Please design the clamp piece that closes a wheel carrier over its axle.

The carrier has a flat saddle, 38 mm along the axle and 40 mm across it. Measured from the saddle's centre, M5 threads lie at ±11 mm along and ±14 mm across, 13 mm deep. The axle is 16 mm round with two flats 14 mm apart. Its upper flat, 7.7 mm wide, stands 0.5 mm proud of the saddle, so the clamp must bear on the flat alone.

The joint holds up to 9.3 N m that tries to turn the axle, in both directions, and it must not work loose. M5 × 20 socket screws are used. The same piece serves four places in each robot: 480 a year, used indoors near the floor.

A flat plate is enough, because the axle's own flat stops it from turning. It is laser-cut from 8 mm S235 to the saddle's 38 × 40 mm, tumbled and zinc plated. Four 5.5 mm holes are drilled in a jig.

Torque pushes one edge of the flat upwards with about 9,300 / 7.7 = 1,200 N. Tightened to 2 kN each, the four screws clamp with 8 kN, so the joint stays closed.

The plate bends over the flat, since it never touches the saddle. At 2 kN per screw the stress is 2 × 2,000 × 10.1 / 405 = 100 MPa. Full preload for an M5 screw would pass the steel's yield point, so the tightening torque has to be specified: 0.2 × 5 mm × 2 kN = 2 N m. At so low a preload the reversing torque could work the screws loose, so they go in with medium thread locker. With 8 mm of plate and the 0.5 mm gap, an M5 × 20 screw reaches 11.5 mm into its thread and does not bottom.

The part in CadQuery (millimetres):

```python
"""Axle cap. X runs along the axle; z = 0 is the underside, which bears on the axle's flat, 0.5 above the saddle's centre."""

import cadquery as cq

CLEAR = {3: 3.4, 4: 4.5, 5: 5.5, 6: 6.6}


def corners(x, y, about=(0, 0)):
    return [(about[0] + i * x, about[1] + j * y) for i, j in ((1, 1), (-1, 1), (-1, -1), (1, -1))]


CAP = (38, 40, 8)
CAP_HOLES = corners(11, 14)

cap = (
    cq.Workplane("XY")
    .box(*CAP, centered=(True, True, False))
    .edges("|Z")
    .fillet(4)
    .cut(cq.Workplane("XY").pushPoints(CAP_HOLES).circle(CLEAR[5] / 2).extrude(CAP[2]))
)

result = cap
```
